Front half of a round cleaning robot's skin; it must feel a touch and let the sensors see. Origin: floor under the robot's centre, −y ahead, z up, mm.
- Skin radius 165, z 30 to 87; the fixed rear skin begins at y −6.5.
- Moves back 4 and rocks 0.7°. Chassis nose behind: radius 159.8 about (0, 2).
- Chassis slots, in a rim from z 23 to 25.5: 6.1 wide at (±87, −124.5), 7.8 wide at (±153.3, −16), each 10 long, from 3 ahead of its point to 7 behind.
- Springs push forward at the rear slots, 1.5 N each, at z 28.6. Switches stand behind the front slots.
- A lower strip is screwed on from below at the slots.
- Scanner's view: z 66 to 74.5, out to 69° each side as measured about the origin; the scanner itself stands at (0, −122). Camera pane: 65 × 17.5, centre z 44.
- Hits at 5 kg and 0.29 m/s.
- 60,000 a year.

A hit brings ½ × 5 × 0.29² = 0.21 J. The springs take only about 14 mJ over 4 mm and the stops take the rest, so I want a tough plastic: ABS. The wall is 3.1 mm at the seam and 2.0 at the top, which gives the mould its draft.

Four spigots run in the chassis slots. The front pair is 5.5 mm wide there, with 0.3 of play on each side, and guides. The rear pair is 4.9 wide with 1.45, so that a knock on one side rocks the bumper and works that side's switch. Shoes beside the spigots slide on the rim, and the strip's screws enter the spigots from below.

The scanner's slot spans 138°, which would leave a limp band 11.5 mm high above it. Two thin pillars, 22° from the middle, tie that band down at the cost of two narrow blind spots. Slot and camera window need moving cores.

The model, in CadQuery:

```python
"""Bumper."""

import math
import cadquery as cq

DRAFT, RIB_DRAFT = 1, 0.6
WALL = 2.5
THIN = 2
SMALL = dict(pilot=1.75, depth=6.6)  # thread-forming screws
SIDES = 1, -1  # the robot's left (+x) and right
RADIUS, TOP = 165, 87
SEAM_Z = 30
BUMPER_END = -11.5
BUMPER_INNER = 161.9
SLOT_Z, SLOT_ANGLE, SLOT_CORNER, PILLAR_ANGLE = (65, 75.5), 69, 1.5, 22  # the lidar's slot
WINDOW_HALF, WINDOW_Z = 32.5, (35.5, 53)
LEDGE = 23
LEDGE_TOP = LEDGE + WALL
BUMPER_POSTS = [(s * x, y) for x, y in ((87, -124.5), (153.3, -16)) for s in SIDES]
SPIGOT_HALF = (2.8, 2.5)


def slope(angle):
    return math.tan(math.radians(angle))


def polar(r, angle):
    """The point at r from the robot's centre, at an angle from straight ahead, positive toward +x."""
    return r * math.sin(math.radians(angle)), -r * math.cos(math.radians(angle))


def block(x0, x1, y0, y1, z0, z1):
    """A block from z0 to z1, narrowing by the ribs' draft."""
    return (
        cq.Workplane("XY", origin=((x0 + x1) / 2, (y0 + y1) / 2, z0))
        .rect(abs(x1 - x0), abs(y1 - y0))
        .extrude(z1 - z0, taper=RIB_DRAFT)
    )


def turned(*profile):
    """A profile of (radius, z) corners revolved about z."""
    return cq.Workplane("XZ").polyline(profile).close().revolve(360, (0, 0, 0), (0, 1, 0))


def lidar_slot():
    """The lidar's slot between its pillars."""
    low, high = SLOT_Z
    flare = 60 * slope(6)
    ring = turned(
        (RADIUS - 6, low + flare / 10),
        (RADIUS + 60, low - flare),
        (RADIUS + 150, low - flare),
        (RADIUS + 150, high + flare),
        (RADIUS + 60, high + flare),
        (RADIUS - 6, high - flare / 10),
    )
    sector = (
        cq.Workplane("XY", origin=(0, 0, 40))
        .polyline([(0, 0), polar(400, -SLOT_ANGLE), (-400, -400), (400, -400), polar(400, SLOT_ANGLE)])
        .close()
        .extrude(60)
    )
    slot = (
        ring.intersect(sector)
        .edges("%LINE")
        .filter(lambda e: abs(e.Center().x) > RADIUS and e.Length() > 60)
        .fillet(SLOT_CORNER)
    )
    x, y = polar(RADIUS - 1, PILLAR_ANGLE)
    pillar = (
        cq.Workplane("XY", origin=(0, 0, 40))
        .polyline([(x - 0.8, y - 0.3), (x + 0.8, y + 0.3), (x + 1.3, y + 9), (x - 1.3, y + 9)])
        .close()
        .extrude(60)
    )
    return slot.cut(pillar).cut(pillar.mirror("YZ"))


def obstacle_window():
    """The obstacle window, widening outward by the draft."""
    low, high = WINDOW_Z
    depth = 220 - 156
    grow = depth * slope(DRAFT)
    outline = (
        cq.Sketch()
        .rect(2 * (WINDOW_HALF + grow), high - low + 2 * grow)
        .vertices()
        .fillet(5 + grow)
    )
    return (
        cq.Workplane("XZ", origin=(0, -220, (low + high) / 2))
        .placeSketch(outline)
        .extrude(-depth, taper=DRAFT)
    )


def bumper_post(x, y):
    """A spigot that runs in a slot of the chassis, with a shoe that slides on the rim and a rib to the wall."""
    reach = math.sqrt((BUMPER_INNER + 1.2) ** 2 - x * x) if abs(x) < 100 else 25
    half = SPIGOT_HALF[abs(x) > 100]
    body = (
        block(x - half, x + half, y - 3, y + 3, SEAM_Z, 40)
        .union(block(x - half, x + half, y - 3, y + 3, SEAM_Z, LEDGE - 0.2))
        .union(block(x - 1, x + 1, -reach, y - 2, SEAM_Z, 39))
        .union(block(x - 1, x + 1, y - 9, y - 2, SEAM_Z, LEDGE_TOP + 0.15))
    )
    if abs(x) > 100:
        wall_x = math.copysign(BUMPER_INNER + 0.4, x)
        body = body.union(block(x, wall_x, y - THIN / 2, y + THIN / 2, SEAM_Z, 38))
    return body


bumper = (
    turned((BUMPER_INNER, SEAM_Z), (RADIUS, SEAM_Z), (RADIUS - 0.55, TOP), (BUMPER_INNER + 0.55, TOP))
    .faces(">Z")
    .edges(cq.selectors.RadiusNthSelector(-1))
    .fillet(1.2)
)
behind = (
    cq.Workplane("YZ")
    .polyline([(BUMPER_END, SEAM_Z), (BUMPER_END, 20), (200, 20), (200, 95), (BUMPER_END - 0.7, 95)])
    .close()
    .extrude(200, both=True)
)
bumper = bumper.cut(behind)

for x, y in BUMPER_POSTS:
    bumper = bumper.union(bumper_post(x, y))

pilots = (
    cq.Workplane("XY", origin=(0, 0, LEDGE - 0.2))
    .pushPoints(BUMPER_POSTS)
    .circle(SMALL["pilot"] / 2)
    .extrude(SMALL["depth"], taper=RIB_DRAFT)
)

result = bumper.cut(pilots).cut(lidar_slot()).cut(obstacle_window())
```
